The electronics head on top of a robot's mast is a folded aluminium channel that is open at both flanks. This part closes one flank.

Datum: the middle of the channel's floor edge, underside.
- The channel is 220 mm long and 135 mm high outside, of 3.04 mm sheet. Its lower bends have an outside radius of 7 mm.
- At the top its end walls turn outwards into lips that reach 26 mm further, with the same bends.
- A foam gasket and a lid lie on the rim, so the top must be level with the lips.
- The lips' open ends must be closed too.
- The head carries a camera, which may be pulled sideways with 50 N, 240 mm above the floor.
- Drip, spray and humid air; the mast lifts the weight.
- 60 a year.

What is missing is a flat plate with the channel's own profile, welded on all round so that the flank is tight. I cut it by laser from 5052-H32, which welds well and is light on the mast. It is coated after welding.

The pull makes only 50 × 0.24 = 12 N m, nothing for plates 220 mm deep. So the weld sets the thickness: 3.04 mm, as in the channel, lets both edges melt alike.

The lower corners have a 7.04 mm radius and follow the channel's bends. At the top two ears reach 26 mm out and close the ends of the lips. Each is 16 mm deep at its root, to cover the bend, and tapers to 6 mm at the tip, where only the flat lip needs covering. The top edge is one straight line of 272 mm, so the gasket has an even rim.

The model, in CadQuery:

```python
"""Head side. From its outer face; its ears close the ends of the lips."""

import cadquery as cq

THIN_PLATE = 3.04
PLATE_BEND_R = 4
HEAD_SIZE = (150, 220, 135)
HEAD_LIP = 26

y, high = HEAD_SIZE[1] / 2, HEAD_SIZE[2]
half = [(y, 0), (y, high - 16), (y + HEAD_LIP, high - 6), (y + HEAD_LIP, high)]
side = (
    cq.Workplane("YZ")
    .polyline(half + [(-u, v) for u, v in half[::-1]])
    .close()
    .extrude(-THIN_PLATE)
    .edges("|X")
    .edges("<Z")
    .fillet(PLATE_BEND_R + THIN_PLATE)
)

result = side
```
